This is the fixed foot of a heavy robot arm, 200 a year, standing on a 1,000 × 700 mm floor plate in a dry hall. Heights are from the floor, distances from the vertical turning axis. A reducer's Ø360 output carrier sits at 194 mm, with eighteen M16 threads on Ø300 facing down, a Ø10 dowel at radius 165 and grease behind it. A cable sleeve with a Ø100 pilot stands in its middle. A 556 × 180 mm connector plate closes the rear, 451 mm back and centred 125 mm up, and a metre of looped cable lies inside.

A stop dog pivots on a Ø36 pin 390 mm behind the axis, at 226 mm, and swings 30° each way onto a buffer. The turret's stop pin sweeps radii 281 to 319 down to 217 mm. The foot takes 34 kN m of tilt, 7.85 kN m of torque, and up to 135 kN at the stop pin.

The part is a hollow room with a strong lid, so I cast it in ductile iron with sand cores and mill only the feet and seats. The roof under the carrier is 34 mm thick, and the M16 screws come up through it from inside. That needs an open underside, which a Ø500 recess prepares for a floor plate. A side opening gives hands access to the cables.

The foot plate is 32 mm thick and about 710 × 566 mm. Its underside is relieved by 10 mm in a cross, so it stands on four corner feet and less iron is milled. Eight M20 bolts hold it. Tilted sideways, the worst one sees about 34,000 × 0.535 / 1.07 = 17 kN, well under its preload.

Two cast blocks back the dog's buffers, and the roof is up to 38 mm thick beneath them. Toward the front of the rear box the roof slopes down, which keeps it below the sweeping stop pin.

The part in build123d (millimetres):

```python
"""Base."""

import math
from functools import cache
from typing import NamedTuple
from build123d import *

class Reducer(NamedTuple):
    """A cycloidal reducer; its output face is z = 0, and all depths run toward the motor. Screw rings are (thread, circle, count)."""
    carrier: float
    length: float
    bore: float
    nose: float
    nose_at: float
    flange: float
    flange_from: float
    flange_to: float
    spigot: float
    spigot_to: float
    case_screws: tuple
    out_screws: tuple
    dowel_r: float
    ratio: float
    case_turn: float = 0
    sunk: bool = True
    face_ring: float = 0      # bore of the O-ring in its output face, where grease can reach that face
    grease_way: tuple = ()      # where a way leads through the carrier, inside that ring


class Buffer(NamedTuple):
    """A round polyurethane buffer on a steel plate with a stud."""
    d: float
    height: float
    m: int
    stud: float


class PipeClamp(NamedTuple):
    """A DIN 3015-1 clamp: two like halves, which two M6 screws draw shut."""
    bore: float
    length: float
    pitch: float
    height: float
    width: float = 30


STOCK = 3                   # on cast faces that are machined
DRAFT = 1
BLEND = 15
LEAD_IN = 1
EDGE_BREAK = 0.5
PLAY = 0.03                 # by which the dowel's slot is wider than the dowel
CLEAR = {3: 3.4, 4: 4.5, 5: 5.5, 6: 6.6, 8: 9, 10: 11, 12: 13.5, 16: 17.5, 20: 22}
COUNTERBORE = {5: 9.5, 6: 11, 8: 14.5, 10: 17.5, 12: 20, 16: 26}
DOWEL, DOWEL_LENGTH, DOWEL_SLOT = 10, 20, 12
ZERO_HOLE = 6
ZERO_DEPTH = 7
REDUCER_1 = Reducer(360, 102, 138, 412, 9, 462, 38, 87, 400, 106, (12, 434, 24), (16, 300, 18), 165, 35.6, 11.25, face_ring=205, grease_way=(0, 88))
SLEEVE_1_PILOT = 100
SLEEVE_PILOT_LENGTH = 12
FOOT_X, FOOT_Y, FOOT_PAD, PLATE_TOP, PLATE_Y = 355, 283, 10, 32, 258
FOOT_FROM_X, FOOT_FROM_Y = 145, 105
BASE_TOP, BASE_ROOF, REDUCER_1_Z = 200, 160, 194
DOME, DOME_FOOT = [(283, PLATE_TOP - 1), (270, 128, 190), (210, 196, 8)], [(296, PLATE_TOP), (283, PLATE_TOP + 2, 10), (278, PLATE_TOP + 18)]
SIDE_X, SIDE_Y, SIDE_FROM, SIDE_TO = 128, 262, 12, 181
BOX_REAR, BOX_CORNER, BOX_TOP, BOX_WALL = -451, -309, 218, 15
BOX_PAD_X, BOX_PAD_Y, BOX_PAD_TOP = -400, 165, 236      # the two round pads on the rear box
FLOOR_BOLTS = [(x, side * y) for x, y in ((245, 245), (310, 195), (-245, 252), (-205, 232)) for side in (1, -1)]      # M20
DOG_X = -390
DOG_Z = 226
DOG_THICK = 38.1
DOG_HUB = 64
DOG_WIDTH = 36
DOG_SWING = 30
DOG_PIN, DOG_SOCKET, DOG_WASHER = 36, 50, (36.2, 45, 1.5)
DOG_BUFFER, DOG_BUFFER_ALONG = Buffer(50, 10, 10, 20), 68      # on the base's two stop blocks
DOG_BLOCK = [(38, 0), (98, 0), (122, 52), (90, 52), (38, 36)]      # along the swung dog, and back from the buffer's plate: deep enough for the stop pin's force
FLOOR_PLATE, FLOOR_PLATE_Z, SPOT_FACE = 496, 14, 40
ZERO_1_Y, ZERO_1_Z = 254, (178, 318)      # on the base and on the turret
BASE_CLAMP_X = -182
BASE_CLAMP_Z = 154
BASE_CLAMP_SIZE = PipeClamp(88.9, 147, 120, 116)
BASE_EARTH = (-45, -92)
PLATE_Z = 125


def facing(at, out, along=None):
    """A face at a point, which looks along out."""
    return Plane(origin=at, z_dir=out, x_dir=along or ((0, 1, 0) if abs(Vector(out).X) > 0.9 else (1, 0, 0)))


def level(z):
    return Plane.XY.offset(z)


def side(y):
    """Sketches in x and z."""
    return Plane.XZ.offset(-y)


def across(x):
    """Sketches in y and z."""
    return Plane.YZ.offset(x)


def polar(r, angle, centre=(0, 0)):
    return centre[0] + r * math.cos(math.radians(angle)), centre[1] + r * math.sin(math.radians(angle))


def ring(circle, count, turn=0):
    return [polar(circle / 2, turn + 360 * k / count) for k in range(count)]


def corners(width, height, centre=(0, 0)):
    return [(centre[0] + a * width / 2, centre[1] + b * height / 2) for a, b in ((1, 1), (-1, 1), (-1, -1), (1, -1))]


NX = (-1, 0, 0)
PY = (0, 1, 0)
NY = (0, -1, 0)
PZ = (0, 0, 1)
NZ = (0, 0, -1)
PLATE_FACE = facing((BOX_REAR, 0, PLATE_Z), NX, NY)


def outline(plane, points):
    """A face through points (x, y); a third number rounds that corner."""
    runs = []
    for before, here, after in zip([points[-1], *points], points, [*points[1:], points[0]]):
        p = Vector(here[:2])
        if len(here) < 3:
            runs.append((p,))
            continue
        a, b = (Vector(before[:2]) - p).normalized(), (Vector(after[:2]) - p).normalized()
        half = math.acos(a.dot(b)) / 2
        leg = here[2] / math.tan(half)
        runs.append((p + a * leg, p + (a + b).normalized() * (here[2] / math.sin(half) - here[2]), p + b * leg))
    edges = []
    for run, following in zip(runs, [*runs[1:], runs[0]]):
        if len(run) == 3:
            edges.append(Edge.make_three_point_arc(*run))
        if (run[-1] - following[0]).length > 1e-6:
            edges.append(Edge.make_line(run[-1], following[0]))
    face = Face(Wire(edges))
    return plane * (face if face.normal_at().Z > 0 else -face)


def disc(plane, d, centre=(0, 0)):
    return plane * Face(Wire.make_circle(d / 2, Plane(origin=centre)))


def oblong(plane, width, height, r=0, centre=(0, 0)):
    return outline(plane, [(*p, r) if r else p for p in corners(width, height, centre)])


def oval(plane, a, a_r, b, b_r):
    """Two circles, about a and b, and the tangents between them."""
    heading = math.degrees(math.atan2(b[1] - a[1], b[0] - a[0]))
    open_by = math.degrees(math.acos((a_r - b_r) / math.dist(a, b)))
    first = [polar(a_r, heading + t, a) for t in (open_by, 180, -open_by)]
    second = [polar(b_r, heading + t, b) for t in (-open_by, 0, open_by)]
    return plane * Face(Wire([Edge.make_three_point_arc(*first), Edge.make_line(first[2], second[0]), Edge.make_three_point_arc(*second), Edge.make_line(second[2], first[0])]))


class Seat(NamedTuple):
    """A round, flat-bottomed cut: depth below the face, and over above it."""
    on: Plane
    d: float
    depth: float
    over: float = 0
    lead_in: float = 0
    fit: bool = False      # finished to size, though it has no lead-in

    def solids(self):
        r, c = self.d / 2, self.lead_in
        mouth = [(r, -c), (r + c, 0), (0, 0)] if c else [(r, self.over), (0, self.over)]
        return [self.on * Solid.revolve(outline(Plane.XZ, [(0, -self.depth), (r, -self.depth), *mouth]), 360, Axis.Z)]


class Flat(NamedTuple):
    """A milled face: all that stands up to over above it is taken off. With r it lies between walls."""
    on: Plane
    width: float
    height: float
    r: float = 0
    over: float = STOCK + 1

    def solids(self):
        return [Solid.extrude(oblong(self.on, self.width, self.height, self.r), self.on.z_dir * self.over)]


class Slot(NamedTuple):
    """A round-ended slot along the face's x, finished to its width."""
    on: Plane
    width: float
    length: float
    depth: float

    def solids(self):
        r, end = self.width / 2, (self.length - self.width) / 2
        return [Solid.extrude(oval(self.on, (-end, 0), r, (end, 0), r), self.on.z_dir * -self.depth)]


class Holes(NamedTuple):
    """Holes that are drilled, tapped or reamed; head is a counterbore (diameter, depth), over the metal that may stand above the face, edge a chamfer at their mouths."""
    on: Plane
    at: list
    d: float
    depth: float
    kind: str = "drill"
    head: tuple = (0, 0)
    over: float = 0
    edge: float = 0

    def mouths(self, depth=0):
        return [self.on.location * Pos(x, y, -depth) for x, y in self.at]

    def solids(self):
        r, (wide, sunk) = self.d / 2, self.head
        step, top = ([(r, -sunk), (wide / 2, -sunk)], wide / 2) if wide else ([], r)
        mouth = [(top, -self.edge), (top + self.edge, 0)] if self.edge else [(top, self.over)]
        one = Solid.revolve(outline(Plane.XZ, [(0, -self.depth), (r, -self.depth), *step, *mouth, (0, self.over)]), 360, Axis.Z)
        return [place * one for place in self.mouths()]


def machine(features):
    add([solid for feature in features for solid in feature.solids()], mode=Mode.SUBTRACT)


def tapped(on, at, m, depth=None, over=0, edge=0):
    return Holes(on, at, m, depth or 2 * m, "tap", over=over, edge=edge)


def clearance(on, at, m, depth, sunk=0, over=0, edge=0):
    return Holes(on, at, CLEAR[m], depth, head=(COUNTERBORE[m], sunk) if sunk else (0, 0), over=over, edge=edge)


def dowel_slot(on, r, sunk=DOWEL_LENGTH / 2):      # the pilot centres the carrier; this slot points at the axis, so that the carrier's dowel only clocks it
    return Slot(on.shift_origin(on.from_local_coords((r, 0))), DOWEL + PLAY, DOWEL_SLOT, sunk + 1)


def zero_hole(at, out):
    return Holes(facing(at, out), [(0, 0)], ZERO_HOLE, ZERO_DEPTH, "ream", over=1)


def buffer_thread(on, buffer):
    return tapped(on, [(0, 0)], buffer.m, buffer.stud + 2, over=1)


def out_ring(reducer):
    _, circle, count = reducer.out_screws
    return ring(circle, count, 180 / count)


DOG_MIDDLE = DOG_Z + DOG_WASHER[2] + DOG_THICK / 2


def beside_dog(way, along, behind=0):
    """A place along the dog as it lies swung to one side, and so far behind that buffer's plate."""
    x, y = polar(DOG_WIDTH / 2 + DOG_BUFFER.height + behind, DOG_SWING + 90, polar(along, DOG_SWING, (DOG_X, 0)))
    return x, way * y


@cache
def base_skin():
    half = [(FOOT_X, FOOT_Y - 30), (FOOT_X - 30, FOOT_Y), (212, FOOT_Y), (188, PLATE_Y), (-180, PLATE_Y), (-203, FOOT_Y), (30 - FOOT_X, FOOT_Y), (-FOOT_X, FOOT_Y - 30)]
    side_box = outline(side(0), [(-SIDE_X - 2, SIDE_FROM), (SIDE_X + 2, SIDE_FROM), (SIDE_X + 3, PLATE_TOP - 1), (SIDE_X, SIDE_TO, 5), (-SIDE_X, SIDE_TO, 5), (-SIDE_X - 3, PLATE_TOP - 1)])
    with BuildPart() as box:
        extrude(outline(level(PLATE_TOP - 1), [(BOX_REAR, -FOOT_Y), (BOX_CORNER, -FOOT_Y, 12), (-150, -120), (-150, 120), (BOX_CORNER, FOOT_Y, 12), (BOX_REAR, FOOT_Y)]), BOX_TOP - PLATE_TOP + 1, taper=DRAFT)
        extrude(outline(side(0), [(-335, BOX_TOP + 1), (-235, SIDE_TO + 2), (-100, SIDE_TO + 2), (-100, BOX_TOP + 1)]), 300, both=True, mode=Mode.SUBTRACT)
        extrude(oblong(level(PLATE_TOP), 10, 2 * FOOT_Y - 8, centre=(BOX_REAR + 5, 0)), BOX_TOP - PLATE_TOP - 1)
    with BuildPart() as dome:
        revolve(outline(Plane.XZ, [(0, PLATE_TOP - 1), *DOME, (204, BASE_TOP + STOCK), (0, BASE_TOP + STOCK)]), Axis.Z)
        extrude(side_box.split(level(PLATE_TOP - 1)), SIDE_Y + 40)
        fillet(dome.edges(Select.NEW).filter_by(lambda e: e.bounding_box().max.Z > PLATE_TOP), BLEND)
        add(box.part)
        fillet(dome.edges(Select.NEW).filter_by(lambda e: e.bounding_box().size.Z > 5), BLEND)
        revolve(outline(Plane.XZ, [(270, PLATE_TOP), *DOME_FOOT]), Axis.Z)
        extrude([outline(across(0), [(way * (PLATE_Y - 0.5), 0), (way * 320, 0), (way * 320, BOX_TOP), (way * (PLATE_Y - 4), BOX_TOP), (way * (PLATE_Y - 0.5), PLATE_TOP - 1)]) for way in (1, -1)], 200, both=True, mode=Mode.SUBTRACT)
    with BuildPart() as skin:
        extrude(outline(level(PLATE_TOP), half + [(x, -y) for x, y in half[::-1]]), -PLATE_TOP - STOCK, taper=DRAFT)
        extrude([oblong(level(-STOCK), 2 * FOOT_FROM_X, 700), oblong(level(-STOCK), 800, 2 * FOOT_FROM_Y)], FOOT_PAD + STOCK, taper=5, mode=Mode.SUBTRACT)
        add(dome.part)
        extrude(side_box, SIDE_Y)
        for y in (1, -1):      # pads for a dress pack
            extrude(oblong(level(BOX_TOP - 4), 66, 26, 10, (-397, y * 262)), 24, taper=8)
            extrude(disc(level(BOX_TOP - 4), 48, (BOX_PAD_X, y * BOX_PAD_Y)), BOX_PAD_TOP - BOX_TOP + 4, taper=15)
            extrude(oblong(facing((-418, y * (FOOT_Y - 6), 126), (0, y, 0)), 36, 96, 8), 12, taper=10)
        extrude(disc(level(BOX_TOP - 10), DOG_HUB, (DOG_X, 0)), DOG_Z + STOCK - BOX_TOP + 10, taper=3)
        extrude(oblong(level(BOX_TOP - 10), 64, 60, 8, (DOG_X + 33, 0)), DOG_Z - 1 - BOX_TOP + 10, taper=3)      # bed under the dog
        blocks = [outline(level(DOG_MIDDLE - DOG_BUFFER.d / 2), [(*beside_dog(way, *corner), 4) for corner in DOG_BLOCK[::way]]) for way in (1, -1)]
        extrude(blocks, DOG_BUFFER.d, taper=DRAFT)      # stop blocks
        extrude(blocks, -22, taper=-8)
        extrude(oblong(level(130), 32, 50, 8, (0, ZERO_1_Y - 24)), BASE_TOP - 135, taper=1.2)      # lug for the zero of axis 1
    return skin.part


@cache
def base_rooms():
    wall, recess_r = BOX_WALL, FLOOR_PLATE / 2 + 2 - STOCK
    with BuildPart() as rooms:
        extrude(outline(level(PLATE_TOP + wall + 3), [(BOX_REAR - 10, 2 * wall - FOOT_Y), (BOX_CORNER - 6, 2 * wall - FOOT_Y, 20), (-180, -115), (-180, 115), (BOX_CORNER - 6, FOOT_Y - 2 * wall, 20), (BOX_REAR - 10, FOOT_Y - 2 * wall)]), 200)
        extrude(outline(side(0), [(BOX_REAR - 20, BOX_TOP - wall - 3), (-340, BOX_TOP - wall - 3, 30), (-230, BASE_ROOF - 4), (-100, BASE_ROOF - 4), (-100, 300), (BOX_REAR - 20, 300)]), 300, both=True, mode=Mode.SUBTRACT)
        for way in (1, -1):      # the round pads are cored out from below, to the roof's thickness
            extrude(disc(level(BOX_TOP - wall - 4), 32, (BOX_PAD_X, way * BOX_PAD_Y)), BOX_PAD_TOP - BOX_TOP + 4, taper=15)
        extrude(disc(level(DOG_Z - DOG_SOCKET - 28), DOG_HUB, (DOG_X, 0)), DOG_SOCKET + 28, mode=Mode.SUBTRACT)
        extrude(oblong(level(BOX_TOP - 38), 124, 290, 30, (DOG_X + 42, 0)), 38, mode=Mode.SUBTRACT)      # the roof is thick under the stop blocks
        revolve(outline(Plane.XZ, [(0, -10), (recess_r, -10), (recess_r, FLOOR_PLATE_Z - STOCK), (232, FLOOR_PLATE_Z - STOCK), (236, PLATE_TOP + 4), (258, 52, 12), (248, 116, 60), (212, BASE_ROOF, 20), (SLEEVE_1_PILOT / 2 - STOCK, BASE_ROOF), (SLEEVE_1_PILOT / 2 - STOCK, BASE_TOP + 10), (0, BASE_TOP + 10)]), Axis.Z)
        extrude(oblong(side(PLATE_Y - 20), 300, 400), 40, dir=PY, mode=Mode.SUBTRACT)
        extrude(clamp_pad(BASE_CLAMP, BASE_CLAMP_SIZE), -10, mode=Mode.SUBTRACT)
        extrude(oblong(side(0), 190, 112, 20, (0, 97)), SIDE_Y + 10)
    return rooms.part


def clamp_pad(on, clamp):
    return oblong(on, clamp.length + 4, clamp.width + 4, 4)


BASE_CLAMP = facing((BASE_CLAMP_X, 0, BASE_CLAMP_Z), NZ, PY)
DOG_BUFFER_SEATS = [facing((*beside_dog(way, DOG_BUFFER_ALONG), DOG_MIDDLE), (*polar(1, way * (DOG_SWING - 90)), 0), PZ) for way in (1, -1)]
FLOOR_SCREWS = ring(FLOOR_PLATE - 14, 8, 22.5)
EARTH_FACE = facing((*BASE_EARTH, BASE_ROOF + 2), NZ, NX)
SIDE_FACE = facing((0, -SIDE_Y, (SIDE_FROM + SIDE_TO) / 2), NY)
SIDE_SCREWS = corners(224, 140)
PLATE_SCREWS = [*corners(532, 130), *corners(180, 166)]
SLEEVE_1_SCREWS = ring(118, 4, 45)
BASE = {
    "feet": Flat(facing((0, 0, 0), NZ), 2 * FOOT_X + 10, 2 * FOOT_Y + 10),
    "floor holes": clearance(facing((0, 0, 0), NZ), FLOOR_BOLTS, 20, PLATE_TOP + 4),
    "floor dowels": Holes(facing((0, 0, 0), NZ), [(315, 250), (315, -250)], 12, PLATE_TOP, "ream"),
    "carrier holes": clearance(facing((0, 0, BASE_ROOF), NZ), out_ring(REDUCER_1), 16, REDUCER_1_Z - BASE_ROOF, 2, over=1),
    "top": Seat(level(BASE_TOP), 420, 0, STOCK + 1),
    "carrier seat": Seat(level(BASE_TOP), REDUCER_1.carrier, BASE_TOP - REDUCER_1_Z, lead_in=LEAD_IN),
    "dowel slot": dowel_slot(level(REDUCER_1_Z), REDUCER_1.dowel_r),
    "sleeve seat": Seat(level(REDUCER_1_Z), SLEEVE_1_PILOT, SLEEVE_PILOT_LENGTH + 1, lead_in=LEAD_IN),
    "sleeve threads": tapped(level(REDUCER_1_Z), SLEEVE_1_SCREWS, 6, 16),
    "dog face": Seat(facing((DOG_X, 0, DOG_Z), PZ), DOG_HUB + 2, 0, STOCK + 1),
    "dog socket": Seat(facing((DOG_X, 0, DOG_Z), PZ), DOG_PIN, DOG_SOCKET, lead_in=LEAD_IN),
    "dog thread": tapped(level(DOG_Z - DOG_SOCKET), [(DOG_X, 0)], 10, 17),
    **{f"buffer thread {k}": buffer_thread(seat, DOG_BUFFER) for k, seat in enumerate(DOG_BUFFER_SEATS, 1)},
    "floor recess": Seat(facing((0, 0, 0), NZ), FLOOR_PLATE + 4, FLOOR_PLATE_Z),
    "floor threads": tapped(facing((0, 0, FLOOR_PLATE_Z), NZ), FLOOR_SCREWS, 5),
    "axis 1 drain": tapped(facing((0, 0, BASE_ROOF), NZ), [REDUCER_1.grease_way], 10, REDUCER_1_Z - BASE_ROOF),
    "zero hole": zero_hole((0, ZERO_1_Y, ZERO_1_Z[0]), PY),
    "earth face": Holes(EARTH_FACE.offset(2), [(0, 0)], SPOT_FACE, 2, "flat"),
    "clamp threads": tapped(BASE_CLAMP, ring(BASE_CLAMP_SIZE.pitch, 2), 6, 16),
    "earth thread": tapped(EARTH_FACE, [(0, 0)], 6),
    "cover threads": tapped(SIDE_FACE, SIDE_SCREWS, 5, 13),
    "plate threads": tapped(PLATE_FACE, PLATE_SCREWS, 6, 14),
    "near pad threads": tapped(facing((-418, -FOOT_Y - 6, 126), NY), [(0, 28), (0, -28)], 10, 16, edge=EDGE_BREAK),
    "far pad threads": tapped(facing((-418, FOOT_Y + 6, 126), PY), [(0, 28), (0, -28)], 10, 16, edge=EDGE_BREAK),
}
skin = base_skin()
rooms = base_rooms()
features = BASE

with BuildPart() as piece:
    add(skin)
    add(rooms, mode=Mode.SUBTRACT)
    machine(features.values())

result = piece.part
```
